The elbow drive's flange is screwed to the forearm in a round well, and we want that well closed with a neat lid.

Take the centre of the well's floor as the datum, with height measured outward.

- The well is 34 mm wide at the floor and widens by 1° a side.
- Six M3 socket heads stand in it, 5.5 mm wide and 3 mm high, on a 25 mm circle.
- The forearm's skin around it lies 6.2 to 7 mm above the floor.
- The lid may stand up to 3 mm proud of the skin, because the arm swings past furniture.
- Service must be able to remove it and put it back.

No load but knocks; indoors. The lid is silver. Quantity: 4,000 a year.

The screw heads reach 15.25 mm from the centre, and the well's wall is at 17. A skirt can stand between them, which centres the lid without any other feature.

The skirt's outside is 16.9 mm in radius at the floor. This leaves 0.1 mm for peelable silicone, which holds the lid. Service can't prise it out, since the gap is too narrow for a blade and the rim has no edge to get under. A 3 mm hole through the middle of the dome therefore takes a hook, which draws the lid straight out. Such a pull shears all the silicone at once, so this goes on as three dabs round the skirt, each pressed out to about 5 mm across. At a strength of 0.5 MPa, their 59 mm² let go at about 30 N. A film all round would have about 720 mm² and hold to 360 N, which could crack the dome. A dab of the same silicone keeps the hole closed, and is picked out first. The skirt is 1.1 mm thick at its foot and about 1.4 at the top. Its inside is nowhere under 15.6 mm in radius, so it clears the heads by at least 0.35 mm. Outside, the skirt widens by 1° with the well; inside, it narrows slightly upward. Both faces therefore have draft.

The rim is 6.8 mm high and so ends about level with the skin. From there a shallow dome rises to 8.5 mm, 1.5 to 2.3 mm proud and within the 3 allowed. The dome is 1.6 mm thick in the middle, near the skirt's thickness, so it moulds evenly. It is PC-ABS, painted silver. Being round, it fits in any position and on either arm.

CAD program (build123d, mm):

```python
"""Elbow cap."""

import math
from build123d import *

DRAFT = 1.5
SLOPE = math.tan(math.radians(DRAFT))
ARM_CAP = 34
BOND_LINE = 0.1
d = ARM_CAP
rim = 6.8
crown = 8.5
hook_hole = 3  # service draws the lid out by it; a dab of silicone closes it

r, wall = d / 2 - BOND_LINE, 1.3
top = r + rim * SLOPE * 2 / 3
with BuildPart() as part:
    with BuildSketch(Plane.XZ):
        with BuildLine():
            Polyline((top, rim), (r, 0), (r - wall + 0.2, 0), (r - wall, rim - 1))
            TangentArc((0, crown), (top, rim), tangent=(1, 0))
            TangentArc((0, crown - 1.6), (r - wall, rim - 1), tangent=(1, 0))
            Line((0, crown), (0, crown - 1.6))
        make_face()
    revolve(axis=Axis.Z)
    Hole(hook_hole / 2)

result = part.part
```
